A clamp's housing has an opening at the rear for a position sensor. Clamps sold without the sensor need it closed against weld spatter and dust.
- Opening: 12 mm along the body by 13 mm across, in a flat face.
- Datum: the line through two M4 threads, 25 mm apart across the body and centred on the opening. The opening runs from 11 mm behind this line to 1 mm ahead of it.
- Free flat face: from 17 mm behind the line to 5 mm ahead, where a jig plate may begin; 33.2 mm across.
- Screw heads are 7 mm in diameter.
- It carries no load and must come off for a later sensor.
- 600 a year.

Nothing loads this piece, so it can be a flat plate. Hot spatter rules out a thin plastic cover. I choose 1 mm stainless sheet, which needs no paint, and laser-cut it complete with its holes; no tool has to be paid for.

It measures 18.5 × 33 mm. From the screw line it reaches 14.5 mm back and 4 mm ahead. That laps the opening by 3.5 mm at the back and 3 mm at the front, and stays 1 mm short of the jig plate. The 4 mm also keeps the 7 mm screw heads wholly on the sheet. Two 4.5 mm holes give the M4 screws some play, since the cover locates nothing. The corners are rounded to 1.5 mm for the fitter's fingers.

The part in build123d (millimetres):

```python
"""Rear cover."""

from build123d import *

CLEAR = {4: 4.5, 5: 5.5}
MOUNT_Z = 12.5
COVER_X, COVER_W, COVER_T, COVER_R = (-64.5, -46), 33, 1, 1.5
COVER_SCREW_X = -50

with BuildPart() as cover:
    with BuildSketch():
        with Locations((sum(COVER_X) / 2 - COVER_SCREW_X, 0)):
            RectangleRounded(COVER_X[1] - COVER_X[0], COVER_W, COVER_R)
        with GridLocations(0, 2 * MOUNT_Z, 1, 2):
            Circle(CLEAR[4] / 2, mode=Mode.SUBTRACT)
    extrude(amount=COVER_T)

result = cover.part
```
